The thumb of a prosthetic hand swings about a shaft that also carries its slipping clutch. 300 a year. Heights in mm from the underside of the hand's base plate, where the wrist is screwed on.

1. Ball bearing, 5 bore, from 2.5 to 7.5.
2. Clutch stack, from 8.8 up: gear with 8 bore, 2.5 wide, rubbing on a ring of radius 6 to 8; washer 0.8 thick, which must turn with the shaft; disc spring 16 x 8.2, pressed to 0.72 high; M5 washer and thin nut, 3.5 together. The spring's height must not depend on how hard the nut is tightened.
3. Thumb bracket: foot face at 19, with a 4 mm bore 4.5 deep and an M2.5 set screw at 21.25.
4. The clutch slips at up to 0.67 N m. A push on the thumb's tip puts about 70 N sideways on the bearing.
5. Greased; indoors and outdoors.

All the seats must run true to each other, so I turn them in one chucking, from 303 stainless, which cuts cleanly and resists rust.

A 16 mm collar, 1 mm thick, is the gear's lower rubbing face. Above it a 7.96 mm journal carries gear, washer and spring and ends at 12.82, in a shoulder. The nut is tightened against that shoulder, so the spring is always pressed to 0.72 mm. A flat 3.2 mm off the axis turns the clutch washer.

The thread's 5 mm then runs up to the bracket's face at 19, where the shaft steps down to 3.98 mm. A second flat there takes the set screw. The step is the weakest place in bending: 70 N x 14 mm from the bearing's middle is about 1 N m, or 160 MPa. At the flat, the slip torque makes about 80 MPa, counting only the 3.5 mm circle that is left.

The part in CadQuery (millimetres):

```python
"""Thumb shaft."""

import cadquery as cq

THUMB_X = 39.5
BRACKET_FOOT = (16, 20.5)
BASE_T = 7.5
GEAR_X = 8.8
GEAR_WIDTH = 2.5
CLUTCH_D, CLUTCH_BORE, CLUTCH_FLAT, CLUTCH_WASHER_T, CLUTCH_HEIGHT = 16, 8, 3.2, 0.8, 0.72  # the last is the pressed disc spring's
CLUTCH_SHOULDER = GEAR_X + GEAR_WIDTH + CLUTCH_WASHER_T + CLUTCH_HEIGHT
THUMB_SHAFT_D, THUMB_SEAT_D, THUMB_SEAT_FLAT = 5, 4, 1.5


def turned(outline):
    """A solid of revolution about z from radius, z points."""
    return cq.Workplane("XZ").polyline(outline).close().revolve(360, (0, 0), (0, 1))


def thumb_shaft_outline():
    r, seat, low, shoulder = THUMB_SHAFT_D / 2, THUMB_SEAT_D / 2 - 0.01, BASE_T - 4.8, THUMB_X - BRACKET_FOOT[1]
    top, collar, journal = THUMB_X - BRACKET_FOOT[0] - 0.2, CLUTCH_D / 2, CLUTCH_BORE / 2 - 0.02
    return [(0, low), (r - 0.3, low), (r + 0.004, low + 0.3), (r + 0.004, BASE_T), (3.3, BASE_T), (3.3, BASE_T + 0.3), (collar, BASE_T + 0.3), (collar, GEAR_X), (journal, GEAR_X), (journal, CLUTCH_SHOULDER - 0.2),
            (journal - 0.2, CLUTCH_SHOULDER), (r, CLUTCH_SHOULDER), (r, shoulder - 0.3), (r - 0.3, shoulder), (seat, shoulder), (seat, top - 0.3), (seat - 0.3, top), (0, top)]


def shaft_flats():
    """How far off the axis, and from which height on: for the clutch washer and for the bracket's set screw."""
    return [(CLUTCH_FLAT, GEAR_X + GEAR_WIDTH - 0.2), (THUMB_SEAT_FLAT, THUMB_X - BRACKET_FOOT[1] + 0.5)]


shaft = turned(thumb_shaft_outline())
for flat, start in shaft_flats():
    shaft = shaft.cut(cq.Workplane("XY").box(2, 6, 5, centered=(True, True, False)).translate((flat + 1, 0, start)))

result = shaft
```
